- Outer ring of a drone motor's rotor: carries the magnets and closes their magnetic circuit.
- Datum: lower edge of the magnets.
- Magnets: 42 poles, ring 127.2 mm outside, 121.2 mm inside, 25 mm high, 190 g, bonded in. Mean flux in the gap about 0.8 T.
- Rotor cap: rests on the upper end at 28 mm, with a 127.26 mm spigot reaching 2.5 mm down inside; bonded.
- The fixed base's rim lies 3 mm below the datum.
- Outside diameter up to 140 mm.
- 26 N m peak, 3400 rpm; rain and spray.
- 1,600 a year; weight counts at the arm's tip.

Flux needs iron here, so aluminium is out, and plain S235 carries it well. Each pole is about 9.1 mm wide, and half its flux turns each way: 4.5 x 25 x 0.8 / (2.35 x 30) = 1.3 T in a wall of 2.35 mm. That is below saturation without carrying spare steel. Strength is no issue: at 3400 rpm the magnets pull outward with 1.5 kN in all, 3.4 MPa in the ring.

The bore is 127.3 mm, a thin glue gap round the magnets and a close fit on the cap's spigot. The outside is then 132 mm. It runs from 2 mm below the magnets, leaving 1 mm over the base's rim, to the cap at 28 mm.

Turning from steel tube wastes little and cuts bore and outside concentric. Small chamfers ease the magnets in. Paint keeps the rain off the outside and the lower end. The bore and the upper end are masked and stay bare for the glue: a coat of about 0.05 mm would fill the 0.05 mm round the magnets and keep out the spigot, which has 0.02 mm all round. Glue drawn over the 2 mm of bore below the magnets seals the steel there.

The part in CadQuery (millimetres):

```python
"""Rotor yoke. The datum, the magnets' lower edge, lies at z = 55."""

import cadquery as cq

MOTOR_D = 132
STATOR_D = 120
AIR_GAP = 0.6
MAGNET = 3
YOKE_BORE, YOKE_Z = STATOR_D + 2 * (AIR_GAP + MAGNET) + 0.1, (53, 83)

low, high = YOKE_Z

result = (
    cq.Workplane("XY", origin=(0, 0, low))
    .circle(MOTOR_D / 2)
    .circle(YOKE_BORE / 2)
    .extrude(high - low)
    .faces("<Z or >Z")
    .edges()
    .chamfer(0.4)
)
```
